This plate joins the lower and upper frames of an indoor robot. Origin at its centre, y to the rear. Feet of 60 × 26 mm are screwed on with M6: four below at (±94 and ±136, ±92), four above at (±59 and ±101, ±62). A push on the head loads each upper foot with 210 N up or down. On top stand two speaker brackets, held by M4 from below at (±153, ±28), and, held from above, cover brackets at (±135, ±113) and a voice module at (±47, 92 and 132), all M4, and a circuit board on M3 at (±55, ±30). Cable bundles of 22 mm rise at (±70, 122), single cables between x −44 and 44 at y −95. The rim must stop the skirt's inner tabs, whose faces lie at radius 194.3. Yearly need: 300.

The load steps sideways here, from upper feet to lower feet 46 mm away. If only a strip as wide as a 60 mm foot carries it, less two 6.6 mm screw holes, 3 mm sheet sees 210 × 46 / (47 × 3² / 6) = 137 MPa; 5052-H32 yields near 190 MPa. Aluminium keeps weight down at this height, and anodising finishes it.

The rim does a second job. At 194 mm radius it stands 0.3 mm inside the skirt's tabs, so the skirt's top cannot move in, yet still slides up and down.

Everything is laser cut in one flat blank. Feet get 6.6 mm holes, and the speaker brackets 4.5 mm holes for screws from below. Items held from above get 5.4 and 4.2 mm holes for pressed-in M4 and M3 nuts, because the underside is out of reach later. Two 28 mm holes and a 116 × 18 mm slot leave room for edge guards round the cables.

The model, in OpenSCAD:

```openscad
// Waist plate.

$fn = 96;

WALL = 3;  // vacuum-formed covers and the chest cover
BASE_R = 254;
BELL_Z = 190;  // the bell: convex arc, cone
BELL_R = 1400;
TAPER = 12.5;
BAND_Z = 593;
PLATE = 3;
FOOT_PITCH = 42;
LOWER_PITCH = [230, 184];
UPPER_PITCH = [160, 124];
WAIST_Z = 585;
WAIST_R = 194;
WAIST_TOP = WAIST_Z + PLATE;
M3_NUT = 4.2;  // holes for self-clinching nuts
M4_NUT = 5.4;
TAB_W = 20;
TAB_HOLE = 20;
BOND = 0.06;
BAND_ARCS = [50, 130];
RISER = [70, 122];
FRONT_WAY = [0, -95];
RISER_D = 28;
CABLE_SLOT = [116, 18];
SPEAKER_X = 171;
VOICE_Y = 112;
VOICE_PITCH = [94, 40];
BODY_BOARD = [120, 70];
BODY_BOARD_Y = 0;
SIDES = [1, -1];

// The corners of a rectangle about (x, y).
function grid(pitch, x = 0, y = 0) =
    [for (i = SIDES, j = SIDES) [x + i * pitch[0] / 2, y + j * pitch[1] / 2]];

// A point in plan; angles count from straight ahead toward +x.
function polar(radius, angle) = [radius * sin(angle), -radius * cos(angle)];

CONE_Z = BELL_Z + BELL_R * sin(TAPER);
CONE_R = BASE_R - BELL_R * (1 - cos(TAPER));

// Radius of the body's cone at height z, on a surface that lies inset below the skin.
function girth(z, inset = 0) = CONE_R - (z - CONE_Z) * tan(TAPER) - inset / cos(TAPER);

// Where the corner of a bracket stands, so that its flat pad lies a bond line inside the round wall.
function tab_radius(z0, z_pad, lean) =
    let (wall = girth(z_pad, WALL))
    wall + (z_pad - z0) * tan(lean) - pow(TAB_W, 2) / 8 / wall - BOND;

BAND_TAB_R = tab_radius(WAIST_TOP, BAND_Z + 50, TAPER);

function foot_holes(pitch) =
    [for (p = grid(pitch), s = SIDES) p + [s * FOOT_PITCH / 2, 0]];

// Mounting holes: the corners.
function board_holes(size, y = 0) = grid([size[0] - 10, size[1] - 10], 0, y);

STAND_FIXINGS = [for (s = SIDES) [-18, s * 28]];  // screws in the feet of the speaker brackets
WAIST_FIXINGS = concat(
    [for (a = BAND_ARCS, s = SIDES) polar(BAND_TAB_R - TAB_HOLE, s * a)],
    grid(VOICE_PITCH, 0, VOICE_Y)
);

RISERS = [for (s = SIDES) [s * RISER[0], RISER[1]]];

// Circles of one diameter at each of the places.
module holes(d, places) {
    for (p = places)
        translate(p) circle(d = d);
}

module slot(size) {
    hull()
        for (s = SIDES)
            translate([s * (size[0] - size[1]) / 2, 0]) circle(d = size[1]);
}

linear_extrude(PLATE)
    difference() {
        circle(WAIST_R, $fn = 360);
        translate(FRONT_WAY) slot(CABLE_SLOT);
        holes(RISER_D, RISERS);
        holes(6.6, concat(foot_holes(LOWER_PITCH), foot_holes(UPPER_PITCH)));
        for (a = [0, 180])
            rotate(a) translate([SPEAKER_X, 0]) holes(4.5, STAND_FIXINGS);
        holes(M4_NUT, WAIST_FIXINGS);
        holes(M3_NUT, board_holes(BODY_BOARD, BODY_BOARD_Y));
    }
```
